Four 8 mm stainless shafts in each pool robot leave its side plates, each with a pinion on its end, and need a plain bearing there. The datum is the plate's outer face. The plate has a 12.04 mm hole, 6 mm deep. Outside, the pinion begins 2.0 mm from the datum. Inside, two of the shafts have a hexagon, 10 mm across flats, that begins 8.3 mm from it. For service these two must draw out through the plate's hole once the bearing is off. The pinion loads the bearing with about 60 N at 90 rpm, both ways round, and 130 N near a stall. It runs in pool water with sand and gets no grease. It must go in by hand from outside and stay there. 240,000 are needed a year.

Acetal runs on wet stainless steel without grease. Over a bearing length of 8.9 mm, 130 N gives 130 / (8 x 8.9) = 1.8 MPa, which is mild at this speed. The bore is 8.2 mm, widening inward to almost 8.4 mm, so sand can wash through.

The hexagon measures 11.5 mm over its corners and passes the 12.04 mm hole with the bush out.

The bush holds itself. A flange 15 mm across and 1.7 mm thick lies on the plate and leaves 0.3 mm to the pinion. Behind the plate a barb of 12.2 mm snaps out, its back bevelled at 45 degrees. To pass the hole it must shrink by 0.16 mm, which is 0.5 mm of circumference. One slit of 2.8 mm runs the whole length: it closes that far with room to spare, and the steel that forms it is stout. A shaft in the bore leaves 0.2 mm even where the bore is narrowest, so with the pinion off a pull on the flange frees the bush. A barb of 12.9 mm with a square back would hold harder, but it has to shrink by 0.86 mm, and the shaft leaves less than 0.4 mm: it would go in empty and never come off a shaft, and the side plate would have to come off with it. The small barb need only hold the bush until the pinion is on, which then keeps it in. The tapered tail starts it in the hole.

The mould parts at the flange, and two splits form shank, barb and slit.

The part in CadQuery (millimetres):

```python
"""Shaft bush. A slit bush that clips into the side plate; with it out, the roller's shaft can be drawn"""

import cadquery as cq

DRAFT = 1.0
PLATE_WEB = 132
SHAFT_D = 8
BUSH_D, BUSH_X, BUSH_SEAT, BUSH_SLIT = 12, 124, 126, 2.8

length, barb, r = PLATE_WEB - BUSH_X, BUSH_SEAT - PLATE_WEB - 0.15, BUSH_D / 2

# The barb is low and its back bevelled, so that the bush can be pulled off with a shaft in it
bush = (
    cq.Workplane("XZ")
    .polyline([(4.5, 1.7), (7.5, 1.7), (7.5, 0), (r, 0), (r, barb), (r + 0.1, barb - 0.1), (r + 0.1, barb - 0.5), (r - 0.3, -length),
               (4.5, -length), (SHAFT_D / 2 + 0.18, 0.4 - length), (SHAFT_D / 2 + 0.1, 1.3)])
    .close()
    .revolve(360, (0, 0, 0), (0, 1, 0))
)
slit = cq.Workplane("YZ").rect(BUSH_SLIT, 20).extrude(8, taper=-DRAFT)

result = bush.cut(slit)
```
